- Carries the shaft of a measuring wheel at the end of a sprung plastic lever, under a pipe scanner's frame bar.
- Datum: the shaft's axis and the lever's middle plane. The lever's pivot is 85 mm away.
- Shaft: two bearings 6 × 15 × 5 mm with a 6 mm spacer between them, and a lip seal 7 × 11 × 2 mm toward the wheel. The wheel, 54 mm across, is centred 28.5 mm from the plane.
- The lever is 12 mm wide and ends 16 mm from the axis, its lower corner there rounded to 2.3 mm. Its underside lies 0.7 mm below the axis; an M3 screw comes down through it at 28 mm.
- The frame bar, 15 mm round, runs 15 mm from the plane on the wheel's side, in line with the pivot. Upward travel must end on it, at 2.7° between bar and lever line. A notch in the bar's underside, 12 mm wide, 7 mm deep and centred 85 mm from the pivot, lets the shaft rise into it.
- The side away from the wheel carries an optical reader and its cover.
- Load: 100 N up at the wheel, which the lever cannot bear.
- Stay within 22 mm of the axis below. IP54; 100 a year.

The bearing next to the wheel takes 100 × 38 / 11 = 345 N, so the housing is metal: 6061-T6, milled and anodised, with the seats masked.

One bore of 14.99 mm, 16 mm deep, takes bearings and spacer from the cover's side. Cut in one go, it keeps both bearings in line. A ledge stops them, and behind it an 11 mm bore holds the seal.

The body is an octagon, 32 mm across its flats and 18 mm deep. It stays well clear of the pipe and has room for the threads round the bore: two M2.5 for the cover, one of them in an ear, and two M2 for the reader.

A tab 6 mm thick reaches under the lever and takes its M3 screw.

On the wheel's side a toe stands out 12 mm, past the middle of the frame bar. Its top is sloped to lie along the bar at the end of the lift. Most of the wheel's load then goes from housing to bar. The plastic lever keeps a small share, and the twist from the wheel's overhang.

The model, in FreeCAD:

```python
"""Encoder housing. The shaft lies along z, with the lever's middle plane at z = 0 and the wheel toward -z; the lever is toward -x, and up is +y."""

import math
import FreeCAD as App
import Part
from FreeCAD import Vector

FILLET = 2.1  # inside corners are round for a 4 mm cutter
LEAD_IN = 0.4
TAP_DRILL = {2: 1.6, 2.5: 2.05, 3: 2.5, 4: 3.3}
COARSE = {2: 0.4, 2.5: 0.45, 3: 0.5, 4: 0.7}
BACKBONE_D = 15
LEVER_W = 12
LEVER_T = 9
LEVER_NOSE = 5.5
LEVER_KNEE = 10
ENCODER_L = 85
ENCODER_MID = 18
ENCODER_TOP, TOE_X, TOE_L, TOE_R = 2.7, (7, 14), 12, 1
ENCODER_AF, ENCODER_EAR, ENCODER_EAR_R, ENCODER_TAB, ENCODER_TAB_T, TAB_SCREW_X = 32, (-9.5, 16.5), 3.8, 34, 6, 28
ENCODER_BEARING, SHAFT_SEAL = (6, 15, 5), (7, 11, 2)  # a pair of 696 bearings, pressed into one seat, and the lip seal outside them
BEARING_SPACER = (12.8, 14.9, 6)  # between their outer rings
ENCODER_SEAT, SEAT_FLOOR = ENCODER_BEARING[1] - 0.01, SHAFT_SEAL[2] - LEVER_W / 2
HOUSING_TOP = SEAT_FLOOR + 2 * ENCODER_BEARING[2] + BEARING_SPACER[2]
COVER_SCREWS = (ENCODER_EAR, (7.6, -9.6))
READER_SCREWS = ((11.6, 3.2), (11.6, -3.2))
COLLAR_EDGE = 0.3


def sin(degrees):
    return math.sin(math.radians(degrees))


def cos(degrees):
    return math.cos(math.radians(degrees))


def rod(d, start, end, at=(0, 0, 0), along=(0, 0, 1)):
    """A round feature between two distances along an axis."""
    return Part.makeCylinder(d / 2, end - start, Vector(*at) + Vector(*along) * start, Vector(*along))


def taper(d0, d1, start, end, at=(0, 0, 0), along=(0, 0, 1)):
    """A countersink, lead-in or drill point."""
    return Part.makeCone(d0 / 2, d1 / 2, end - start, Vector(*at) + Vector(*along) * start, Vector(*along))


def outline(corners):
    """A flat shape through corners (u, v) or (u, v, radius)."""
    points = [Vector(c[0], c[1], 0) for c in corners]
    bends = []  # start, middle and end of each corner's arc
    for i, corner in enumerate(corners):
        p = points[i]
        if len(corner) < 3:
            bends.append((p, None, p))
            continue
        radius = corner[2]
        back = (points[i - 1] - p).normalize()
        ahead = (points[(i + 1) % len(points)] - p).normalize()
        half = back.getAngle(ahead) / 2
        inward = (back + ahead).normalize()
        length = radius / math.tan(half)
        bends.append((p + back * length, p + inward * (radius / math.sin(half) - radius), p + ahead * length))
    edges = []
    for i, (start, middle, end) in enumerate(bends):
        if middle is not None:
            edges.append(Part.Arc(start, middle, end).toShape())
        edges.append(Part.LineSegment(end, bends[(i + 1) % len(bends)][0]).toShape())
    return Part.Face(Part.Wire(edges))


def tapped(at, along, size, length, through=False):
    """A coarse thread of that length, with room for the tap's lead."""
    length += 2 * COARSE[size] * through
    d, depth = TAP_DRILL[size], round(length + 1.6 * COARSE[size], 2)
    return [rod(d, 0, depth, at, along),
            taper(d, 0, depth, depth + 0.3 * d, at, along),
            rod(size, 0, round(length, 2), at, along)]


def seat_bore(d, depth, at, along):
    """A bored seat with a flat floor and a lead-in."""
    return [rod(d, 0, depth, at, along), taper(d + 2 * LEAD_IN, d, 0, LEAD_IN, at, along)]


BACK_ABOVE_PIVOT = LEVER_NOSE * cos(ENCODER_MID) + LEVER_KNEE * sin(ENCODER_MID)
TAB_TOP = BACK_ABOVE_PIVOT - LEVER_T


def encoder_outline(tab=False):
    """An octagon with an ear for one screw; the housing has a tab under the lever as well."""
    a, b, (x, y), r = ENCODER_AF / 2, ENCODER_AF / 2 * math.tan(math.pi / 8), ENCODER_EAR, ENCODER_EAR_R
    under = TAB_TOP - ENCODER_TAB_T
    toward_lever = [(-a, TAB_TOP, FILLET), (-ENCODER_TAB, TAB_TOP), (-ENCODER_TAB, under, 2), (-a - b - under, under, 3)] if tab else [(-a, -b, 3)]
    ear = [(x + r, a, FILLET), (x + r, y + r, 2), (x - r, y + r, r), (x - r, a + b + x - r, 3)]
    return outline([(-b, -a, 3), (b, -a, 3), (a, -b, 3), (a, b, 3), (b, a, 3), *ear, (-a, b, 3), *toward_lever])


def toe_outline():
    """Its top lies along the underside of the backbone when the lever is right up."""
    back, front = ((x, ((x + ENCODER_L) * sin(ENCODER_TOP) - BACKBONE_D / 2) / cos(ENCODER_TOP), TOE_R) for x in TOE_X)
    return outline([back, *[(x, x + 1 - ENCODER_AF * cos(45), TOE_R) for x in TOE_X], front])


def housing_holes():
    down = (0, 0, -1)
    holes = [*[tapped((*at, HOUSING_TOP), down, 2.5, 7) for at in COVER_SCREWS], *[tapped((*at, HOUSING_TOP), down, 2, 5) for at in READER_SCREWS],
             tapped((-TAB_SCREW_X, TAB_TOP, 0), (0, -1, 0), 3, ENCODER_TAB_T, through=True)]
    return [tool for hole in holes for tool in hole]


housing = encoder_outline(tab=True).translated(Vector(0, 0, -LEVER_W / 2)).extrude(Vector(0, 0, LEVER_W))
housing = housing.fuse(encoder_outline().extrude(Vector(0, 0, HOUSING_TOP))).removeSplitter()
housing = housing.fuse(toe_outline().extrude(Vector(0, 0, -LEVER_W / 2 - TOE_L))).removeSplitter()

cuts = [
    rod(SHAFT_SEAL[1], -LEVER_W / 2, SEAT_FLOOR),
    taper(SHAFT_SEAL[1] + 2 * COLLAR_EDGE, SHAFT_SEAL[1], -LEVER_W / 2, COLLAR_EDGE - LEVER_W / 2),
    *seat_bore(ENCODER_SEAT, HOUSING_TOP - SEAT_FLOOR, (0, 0, HOUSING_TOP), (0, 0, -1)),
    *housing_holes(),
]
for tool in cuts:
    housing = housing.cut(tool)

result = housing.removeSplitter()
Part.show(result)
```
